Design the side cheek of a hollow lifting post. Two identical cheeks stand 61 mm apart and share the load of hoisting an underwater vehicle by its cable.

All positions are from the eye's centre:
- A 30 mm pin passes through both cheeks at the eye. The cable's fitting tips fore and aft on it, and sideways on a second pin 80 mm above.
- Two cross webs, 8 mm thick, join the cheeks. Their inner faces lie 32 mm ahead of and behind the eye.
- Below, the post straddles an upright 25 mm steel plate that runs across the vehicle. Its top edge is 517 mm down and its mid-plane 10 mm ahead. The plate is 130 mm deep.
- The post passes through an opening in the float that ends 70 mm ahead and 190 mm behind.

The cable pulls 19.9 kN, up to 15° off plumb. Everything around is welded 316 in seawater. Eight cheeks a year.

The sideways part of the pull, 5.1 kN, bends the post at the plate's top edge with 5.1 × 0.517 = 2.6 kN m. Cheeks and webs together form a box that sees about 55 MPa there, the direct pull included. Two cheeks without webs would see 98 from bending alone. When the cable leans across the vehicle, it pulls at the upper pin and bends the post with 5.1 × 0.597 = 3.0 kN m. The box is stronger that way, and again sees about 55 MPa. A lean halfway between the two is the worst: both bendings meet at a corner of the box and give 0.71 × (48 + 48) = 68 MPa, or 75 with the direct pull of 7.

I cut each cheek by laser from 10 mm 316 plate. It is 90 mm wide, which leaves 5 mm outside each web for a weld.

The eye is 68 mm across round the 30 mm hole. Half the pull, 10 kN, on two ligaments of 19 × 10 mm gives 26 MPa. When the cable leans 15° across the vehicle, one cheek carries more: 9.6 + 5.1 × 80 / 71 = 15.3 kN, which gives 40 MPa. The hole is reamed through both cheeks once the box is welded, so that the pin lies true.

A slot 25.4 mm wide and 110 mm deep, 10 mm ahead of the eye, slips over the plate. The cheek thus rests on the plate's top edge and has long edges to weld.

The model, in FreeCAD:

```python
"""Lift post."""

import math
import FreeCAD as App
import Part
from FreeCAD import Vector

LEAD = 0.5  # lead-in chamfer
LIFT_Y = 50
LIFT_T = 25
LIFT_Z = (525, 655)
LIFT_EYE = (60, 1172)
LIFT_PIN_D = 30
POST_HALF = 45
POST_CHEEK_T = 10
POST_LAP = 110


def polar(radius, angle, centre=(0, 0)):
    return Vector(centre[0] + radius * math.cos(math.radians(angle)), centre[1] + radius * math.sin(math.radians(angle)), 0)


def belt(bosses):
    """The outline that runs anticlockwise round bosses (x, y, radius)."""
    normals = []
    for (x0, y0, r0), (x1, y1, r1) in zip(bosses, bosses[1:] + bosses[:1]):
        normals.append(math.degrees(math.atan2(y1 - y0, x1 - x0) - math.acos((r0 - r1) / math.hypot(x1 - x0, y1 - y0))))
    arcs = []
    for (x, y, r), start, end in zip(bosses, normals[-1:] + normals[:-1], normals):
        middle = start + (end - start) % 360 / 2
        arcs.append([polar(r, angle, (x, y)) for angle in (start, middle, end)])
    edges = []
    for arc, following in zip(arcs, arcs[1:] + arcs[:1]):
        edges.append(Part.Arc(*arc).toShape())
        edges.append(Part.LineSegment(arc[2], following[0]).toShape())
    return Part.Face(Part.Wire(edges))


def make_lift_post():
    """One cheek of the post, which straddles the lift beam; origin at the eye, x runs aft and y up."""
    beam, top, half = LIFT_Y - LIFT_EYE[0], LIFT_Z[1] - LIFT_EYE[1], POST_HALF - 5
    profile = belt([(-half, top - POST_LAP + 5, 5), (half, top - POST_LAP + 5, 5), (half, -20, 5), (0, 0, 34), (-half, -20, 5)])
    cheek = profile.extrude(Vector(0, 0, POST_CHEEK_T))
    slot = Part.makeBox(LIFT_T + 0.4, POST_LAP + 5, POST_CHEEK_T, Vector(beam - LIFT_T / 2 - 0.2, top - POST_LAP - 5, 0))
    eye = Part.makeCylinder(LIFT_PIN_D / 2, POST_CHEEK_T)
    cheek = cheek.cut(slot).cut(eye)
    rims = [e for e in cheek.Edges if isinstance(e.Curve, Part.Circle) and abs(e.Curve.Radius - LIFT_PIN_D / 2) < 1e-6]
    return cheek.makeChamfer(LEAD, rims)


result = make_lift_post()
Part.show(result)
```
